A motorcycle stand rolls on four of these, a few metres at a time at walking pace, over concrete and asphalt. Each turns on a 10 mm steel axle whose centre is 37.75 mm above the floor. It runs between two flat steel faces, 20 mm across and 27.6 mm apart, and needs a few tenths of end play. The frame's tube passes beside it, 15.8 mm from the middle of that space. In the worst case one wheel carries 2.05 kN. Rain, oil and brake cleaner are common, and nobody will grease it. At 40,000 a year, cost matters.

PA6-GF30 runs on the steel axle without a bearing or grease: 2.05 kN on a 10 x 27 mm hub averages 7.6 MPa, at low speed. One injection moulding then does the whole job.

The axle's height sets the diameter, 75.5 mm. The tread is 23 mm wide, which leaves 4.3 mm to the frame's tube, while the hub runs on to 27 mm and takes up the space between the faces with 0.6 mm of play.

A solid disc would cool slowly and sink, so the rim is at most about 5.5 mm thick, on a 3 mm web in the middle. Three ribs on each side, 2 mm thick, stiffen the web at the hub and run out at the rim. The mould parts round the middle of the tread, so the rim and hub have 1 degree of draft both ways. The bore starts at 10.2 mm and has only 0.55 degrees, to stay close on the axle.

The part in FreeCAD (millimetres):

```python
"""Wheel."""

from math import radians, tan

import FreeCAD as App
import Part
from FreeCAD import Vector

WHEEL_D = 75.5
WHEEL_W = 23
TREAD_R = 2
RIM_BORE = 65.5
STEP_BORE, STEP_W = 64.5, 12  # inside the rim, beside the web
HUB_D = 20
HUB_L = 27
HUB_BORE = 10.2
WEB_T = 3
WEB_R = 0.75
RIBS, RIB_T, RIB_H = 3, 2, 3  # at the hub; they run out at the rim
DRAFT = 1  # degrees
BORE_DRAFT = 0.55
SLOPE, BORE_SLOPE = tan(radians(DRAFT)), tan(radians(BORE_DRAFT))

side, step, hub, web = WHEEL_W / 2, STEP_W / 2, HUB_L / 2, WEB_T / 2

ORIGIN, AXIS = Vector(0, 0, 0), Vector(0, 0, 1)


def circles(shape, z, min_radius=0):
    return [
        e for e in shape.Edges
        if isinstance(e.Curve, Part.Circle)
        and abs(e.Curve.Center.z - z) < 0.01
        and e.Curve.Radius > min_radius
    ]


profile = [
    (HUB_BORE / 2, 0),
    (WHEEL_D / 2, 0),
    (WHEEL_D / 2 - side * SLOPE, side),
    (RIM_BORE / 2, side),
    (RIM_BORE / 2 - (side - step) * SLOPE, step),
    (STEP_BORE / 2, step),
    (STEP_BORE / 2 - (step - web) * SLOPE, web),
    (HUB_D / 2, web),
    (HUB_D / 2 - (hub - web) * SLOPE, hub),
    (HUB_BORE / 2 + hub * BORE_SLOPE, hub),
]
points = [Vector(x, 0, z) for x, z in profile]
half = Part.Face(Part.makePolygon(points + points[:1])).revolve(ORIGIN, AXIS, 360)
half = half.makeFillet(WEB_R, circles(half, web))
half = half.makeFillet(TREAD_R, circles(half, side, RIM_BORE / 2 + 1))

points = [
    Vector(HUB_D / 2 - 1, -RIB_T / 2, web),
    Vector(STEP_BORE / 2, -RIB_T / 2, web),
    Vector(HUB_D / 2 - 1, -RIB_T / 2, web + RIB_H),
]
rib = Part.Face(Part.makePolygon(points + points[:1])).extrude(Vector(0, RIB_T, 0))
for k in range(RIBS):
    half = half.fuse(rib.rotated(ORIGIN, AXIS, 360 * k / RIBS))
half = half.removeSplitter()

result = half.fuse(half.mirror(ORIGIN, AXIS)).removeSplitter()
Part.show(result)
```
